A gas-filled switch tank of cast epoxy is filled through a screwed-in valve. The resin cannot hold that thread, so we need a metal insert cast into the tank's nose, 800 a year.

Datum is the nose's front face, on the valve's axis. The valve has an M12 thread, 12 long, and a 19 hexagon that presses a bonded seal on the insert's front face. Behind the insert a 6 mm bore leads to the gas room. Other cast-in inserts, 15 across, have their axes 40 to each side; a sleeve, 40 across, has its axis 50 above. The nose's underside lies 20 below.

The gas stands at 0.4 bar above atmosphere for the life of the tank. The insert must neither turn when the valve is tightened nor pull out.

Brass C360 turns freely, takes a clean thread and does not rust under the seal, so this is a short bar-turned part.

The outside is 22 across, which gives the seal a flat ring 5 wide round the 12 mm thread. It leaves 40 - 11 - 7.5 = 21.5 of resin to the inserts beside it, and 19 to the sleeve above. The resin is thinnest under the insert, with 20 - 11 = 9 to the nose's underside.

Gas pressure is no load to speak of: 0.04 MPa over a 19 circle is 11 N. Tightening the valve is what works on the insert. Its bands are knurled against turning, and a waist of 20, 4 long, lets the resin lock it endways. At 24 it is twice as long as the valve's thread. The hole runs right through, so the gas passes straight into the bore behind.

The model, in FreeCAD:

```python
"""Valve insert."""

import FreeCAD as App
import Part
from FreeCAD import Vector


def steps(*runs, start=0):
    """A stepped shaft from (diameter, length) runs."""
    shafts, z = [], start
    for d, length in runs:
        shafts.append(Part.makeCylinder(d / 2, length, Vector(0, 0, z)))
        z += length
    return shafts[0].multiFuse(shafts[1:]).removeSplitter()


def knurled_insert(d, length):
    """A knurled insert with a waist, sunk under z = 0."""
    return steps((d, length / 3), (d - 2, length / 6), (d, length / 2), start=-length)


VALVE_INSERT = (22, 24)

bush = knurled_insert(*VALVE_INSERT)
bush = bush.cut(Part.makeCylinder(12 / 2, VALVE_INSERT[1], Vector(0, 0, -VALVE_INSERT[1])))

result = bush
Part.show(result)
```
